A hand control for a laboratory instrument needs a thin facing, which covers the joints round its display and gives the face one colour. Positions are from the middle of the face's front edge: x to the right, y up the face.

- Face: flat, 97 mm wide and 220 long.
- Eleven key caps, 15.2 mm square, standing 0.9 mm above the face: at x -27.5, 0 and 27.5 in rows at y 29, 52.5 and 76, and at x ±27.5, y 177.
- Display at y 115: its metal frame is 71.2 x 24.2 mm and should be hidden as far as possible; the readable area lies within 70 x 20.
- Two 3 mm lamps at x -6, y 171 and 182.
- Wiped daily, touched with wet gloves. 600 a year.

The keys stand only 0.9 mm above the face, so the facing must be thin. Polyester film of 0.25 mm leaves them 0.65 mm proud, lies flat, and stands wiping and water.

The sheet is 87 x 179 mm. That leaves a 5 mm border at each side, where the film's edge is away from the hand's grip, and 4 mm corners don't lift as sharp ones would.

Key openings are 16 mm square, 0.4 mm clear of the caps all round, with 2.5 mm corners. The display's window is 70.6 x 22 mm: it hides 1.1 mm of the frame above and below, and shows the whole readable area. At the sides a window 71 mm wide would hide only 0.1 mm, and a film glued 0.2 mm off centre would bare the frame's edge and the joint beside it. Centred, the 70.6 mm hide 0.3 mm at each side and stay 0.3 mm clear of the readable area, so the window allows the film to lie up to 0.3 mm to either side of the display's middle. The lamps get 3.3 mm holes.

All openings and the outline are cut together, so their places agree with each other. The film is then glued to the face.

The model, in CadQuery:

```python
"""Keypad overlay."""

import cadquery as cq

KEYS = [(x, 29 + 23.5 * row) for row in range(3) for x in (-27.5, 0, 27.5)] + [(-27.5, 177), (27.5, 177)]
KEY_SIZE, DISPLAY, DISPLAY_AT, LAMPS = 16, (70.6, 22), 115, [(-6, 182), (-6, 171)]
OVERLAY, OVERLAY_AT, OVERLAY_T = (87, 179), 103, 0.25


def rectangle(width, height, radius):
    """A sketch of a rectangle with rounded corners."""
    return cq.Sketch().rect(width, height).vertices().fillet(radius)


keys = cq.Workplane("XY").pushPoints(KEYS).placeSketch(rectangle(KEY_SIZE, KEY_SIZE, 2.5)).extrude(OVERLAY_T)
window = cq.Workplane("XY", origin=(0, DISPLAY_AT, 0)).placeSketch(rectangle(*DISPLAY, 1)).extrude(OVERLAY_T)
lamps = cq.Workplane("XY").pushPoints(LAMPS).circle(3.3 / 2).extrude(OVERLAY_T)

overlay = (
    cq.Workplane("XY", origin=(0, OVERLAY_AT, 0))
    .placeSketch(rectangle(*OVERLAY, 4))
    .extrude(OVERLAY_T)
    .cut(keys)
    .cut(window)
    .cut(lamps)
)

result = overlay
```
